A forked test lever on a safety valve turns about a pin through the valve's cap. Measure along the pin from the fork's front face.

The fork's arms lie from 0 to 4.25 mm and from 17.75 to 22 mm. The cap's ear, 12.5 mm wide, stands between them. All three have 6 mm holes. The fork is a casting, so its outer width may vary by a few tenths of a millimetre.

The lever swings 29°, a few times a year. A hard pull against its stop puts about 350 N on the pin, shared by the two arms and carried by the ear.

The pin must not work loose, yet it has to come out with simple tools whenever the valve is reset, since the lever and cap come off for that. The air is warm and damp. Nothing nearby limits the length at either end. 2,000 a year.

Because the pin comes out at every resetting, it has a head at one end and a groove for a bought spring clip at the other.

The shank is 5.94 mm, a free fit in 6 mm holes. With 175 N on each arm, the bending moment at the middle is about 175 × (8.9 − 3.1) = 1,000 N·mm. That gives about 50 MPa, which brass bar carries.

The head is 10 mm wide and 3.5 mm thick. The groove has a 4 mm floor and starts 23 mm from the head, 1 mm beyond the fork, so a casting that is a little wide still leaves room for the clip. The shank ends at 26 mm, with 2.2 mm of metal behind the groove and a 0.5 mm chamfer that leads it through the three holes.

It is turned complete from bar and parted off.

The part in OpenSCAD (millimetres):

```openscad
// Pivot pin.

$fn = 96;

PLAY = 0.06;
FORK_W = 22;
PIN_HEAD_D = 10;
PIN_HEAD_H = 3.5;
PIN_D = 6;
PIN_L = 26;
CLIP_D = 4;
CLIP_T = 0.7;
CLIP_Z = FORK_W + 1;

// [diameter, z]
PIN_HEAD = [[PIN_HEAD_D - 0.6, -PIN_HEAD_H], [PIN_HEAD_D, 0.3 - PIN_HEAD_H]];
PIN_SHANK = [
    [PIN_HEAD_D, 0],
    [PIN_D - PLAY, 0],
    [PIN_D - PLAY, PIN_L - 0.5],
    [PIN_D - PLAY - 1, PIN_L]
];

module pin() {
    rotate_extrude()
        polygon(concat(
            [[0, -PIN_HEAD_H]],
            [for (p = concat(PIN_HEAD, PIN_SHANK)) [p[0] / 2, p[1]]],
            [[0, PIN_L]]
        ));
}

module clip_groove() {
    rotate_extrude()
        translate([CLIP_D / 2, CLIP_Z])
            square([PIN_D, CLIP_T + 0.05]);
}

difference() {
    pin();
    clip_groove();
}
```
